In a drone's tail, a metal beam carries the fin and both engines. Its front end sits in a slot in a plywood frame and has to be held there against being pulled out backwards.

Measured from the middle of the frame's slot:

- The frame is 6 mm birch plywood; its slot is 12.2 wide and 35.2 high. The beam's end stops 0.4 mm short of the frame's front face, and its shoulders, one above and one below that end, each 12 wide and 10 high, bear on the rear face.
- The beam's end has two M5 threads, 9.5 above and 9.5 below the middle. Each screw is tightened to about 2 kN.
- Two 24 mm cable holes lie 24 out and 44.5 up, and must stay open. Upright webs stand 50 out on each side.
- The launch pulls the beam back with about 430 N.
- 60 a year.

Screw tension, not the launch, loads this piece most: 4 kN at the brief's 2 kN a screw, and still 1 kN at the 0.5 kN chosen below, against 430 N. It works as a wide washer that bridges the slot and presses the frame onto the beam's shoulders.

At 36 × 56 mm it bears on about 1,530 mm² of plywood outside the slot, so at 4 kN the pressure there averages 2.6 MPa, which birch stands across its face. The shoulders behind the frame are far smaller: 2 × 12 × 9.9 mm, or about 237 mm². There the same 4 kN presses with 17 MPa, and birch begins to crush at some 7 to 10 MPa. No change to this plate mends that, so I have each screw tightened to only 0.5 kN, about 0.5 N·m of torque, and ask the lead engineer to put this in the brief in place of 2 kN. Thread lock keeps screws as lightly tightened as these from working loose. The shoulders then press with 4.2 MPa, and the two screws' 1 kN is still more than twice the launch's pull. The top edge, 28 mm up, stays below the cable holes.

The shoulders back the frame only above and below the slot, so the plate bends along its height. Each screw pulls 13 mm from the middle of its shoulder, and at 2 kN the bending is 2,000 × 13 = 26 N·m. Beside a hole 30.5 mm of width is left. At 4 mm thick that gives 320 MPa, nearly two thirds of 7075-T6's yield; at 0.5 kN a screw it is 80 MPa. At 2 mm it would be four times as much, and screws tightened to 2 kN by mistake would bend the plate for good.

It is laser-cut from sheet, with two 5.5 mm clearance holes and 8 mm corners.

The model, in OpenSCAD:

```openscad
// Beam plate. Clamps the rear frame against the tail beam's shoulders.
//
// The origin is on the frame's front face, 67.5 mm below the middle of its slot; y is up, z forward.

$fn = 96;

clear_m5 = 5.5;
beam_heights = [40, 95];
beam_screws = [58, 77];  // M5, tightened to 0.5 N·m with thread lock: 2 kN each would crush the frame on the shoulders
beam_plate = [36, 56, 4];
corner_radius = 8;

module rectangle_rounded(size, r) {
    offset(r) square([size[0] - 2 * r, size[1] - 2 * r], center = true);
}

module washer() {
    difference() {
        translate([0, (beam_heights[0] + beam_heights[1]) / 2])
            rectangle_rounded(beam_plate, corner_radius);
        for (y = beam_screws)
            translate([0, y]) circle(d = clear_m5);
    }
}

linear_extrude(beam_plate[2]) washer();
```
